We need the main pipe of a three-place filtration manifold. It carries three valves and leads their filtrate to one vacuum hose.

Datum: the pipe's axis, at mid-length.
- Valves stand on top at -120, 0 and +120 mm. Each has an R1/4 taper stud, 8.5 mm engaged, with its tip 7 mm above the axis.
- Each end takes an R1/4 fitting. One is a hose barb with a 6 mm bore on the axis.
- Two end plates, 12 mm thick with 33 mm bores, have their outer faces 360 mm apart. They must stand square and tight.
- In the middle of each plate an M5 cone-point screw (90 degrees, 1.25 mm tip) comes up from below. Its tip ends 14.5 mm under the axis.

It sees 91 kPa of vacuum, water and ethanol. It must drain towards the barb and weigh under 1 kg. We make 1,000 a year.

A 1 kg limit with room for pipe threads points to thick-walled aluminium. I take a 35 mm extruded round of 6061 with an 8 mm bore, sawn to 360 mm, turned at the ends, milled and tapped, then anodised.

The bore lies 1 mm above the axis. Its floor is then 3 mm below the axis, level with the barb's, so filtrate runs out. Each valve port starts on a 16 mm spot face 15.5 mm above the axis, which leaves 10.5 mm of metal over the bore for 8.5 mm of thread.

The ends are turned to 32.92 mm for 12 mm, 0.08 mm under the plates' bores, with a 1 mm shoulder. A conical seat under each spigot lies 0.15 mm inboard of the screw, so tightening the screw draws the plate to the shoulder.

The end ports are drilled 14.5 mm deep. Their floors lie below the bore and hold a few drops.

CAD program (FreeCAD, mm):

```python
"""Header."""

import math

import FreeCAD as App
import Part
from FreeCAD import Vector

PLATE_T = 12
FOOT_H = 5
LOCK_D, LOCK_L, LOCK_TIP = 5, 8, 1.25  # cone-point set screw from below, at 1.5 N m
LOCK_DRAW = 0.15  # its cone seat in the header lies so far inboard: the screw squares the plate and draws it to the shoulder
LENGTH, PITCH, AXIS_Z = 360, 120, 27.5
STATIONS = (-PITCH, 0, PITCH)
HEADER_D, SPIGOT_D, SPIGOT_PLAY = 35, 33, 0.08
HEADER_BORE, BARB_BORE = 8, 6
BORE_RISE = (HEADER_BORE - BARB_BORE) / 2  # the extruded bore lies high, so that its floor runs level into the barb's and drains
SEAT_D, SEAT_Z = 16, 15.5  # spot face for each valve port
EDGE = 0.5
PIPE_D = 13.16
PIPE_DRILL, PORT_LEAD, TAP_L, DRILL_L = 11.8, 0.5, 12, 14.5


def point(d):
    """Length of a 118 degree drill point."""
    return d / 2 / math.tan(math.radians(59))


def section(points, upright=Vector(0, 0, 1)):
    """Half section, with the points' first coordinate along x and the second along upright."""
    return Part.Face(Part.makePolygon([Vector(x, 0, 0) + upright * y for x, y in points + points[:1]]))


def port_mouth():
    """Outline of a port's countersink, down to the tap drill."""
    mouth, core = PIPE_D / 2 + PORT_LEAD, PIPE_DRILL / 2
    return [(mouth, 0), (core, core - mouth)]


def port(tip=0):
    """The room of an Rp1/4 port, mouth at the origin, going down; tip is the length of the drill's point."""
    r, core = PIPE_D / 2, PIPE_DRILL / 2
    room = section([(0, 0), port_mouth()[0], (r, -PORT_LEAD), (r, -TAP_L), (core, -TAP_L), (core, -DRILL_L), (0, -DRILL_L - tip)])
    return room.revolve(Vector(0, 0, 0), Vector(0, 0, 1), 360)


LOCK_SEAT_X = (LENGTH - PLATE_T) / 2 - LOCK_DRAW
LOCK_SEAT_Z = FOOT_H + LOCK_L + LOCK_TIP / 2 + LOCK_DRAW - AXIS_Z  # apex of the 90 degree seat

end, r, spigot = LENGTH / 2, HEADER_D / 2, (SPIGOT_D - SPIGOT_PLAY) / 2
half = [(end - PLATE_T, r), (end - PLATE_T, spigot), (end - EDGE, spigot), (end, spigot - EDGE), (end, 0)]
profile = section([(-x, y) for x, y in half[::-1]] + half, Vector(0, 1, 0))
header = profile.revolve(Vector(0, 0, 0), Vector(1, 0, 0), 360)
header = header.cut(Part.makeCylinder(HEADER_BORE / 2, LENGTH, Vector(-end, 0, BORE_RISE), Vector(1, 0, 0)))
for x in STATIONS:
    seat = Vector(x, 0, SEAT_Z)
    header = header.cut(Part.makeCylinder(SEAT_D / 2, r, seat))
    header = header.cut(port(point(PIPE_DRILL)).translated(seat))
for side in (-1, 1):
    mouth = App.Placement(Vector(side * end, 0, 0), App.Rotation(Vector(0, 1, 0), side * 90))
    header = header.cut(port().transformed(mouth.toMatrix()))
    header = header.cut(Part.makeCone(LOCK_D, 0, LOCK_D, Vector(side * LOCK_SEAT_X, 0, LOCK_SEAT_Z - LOCK_D)))

result = header.removeSplitter()
Part.show(result)
```
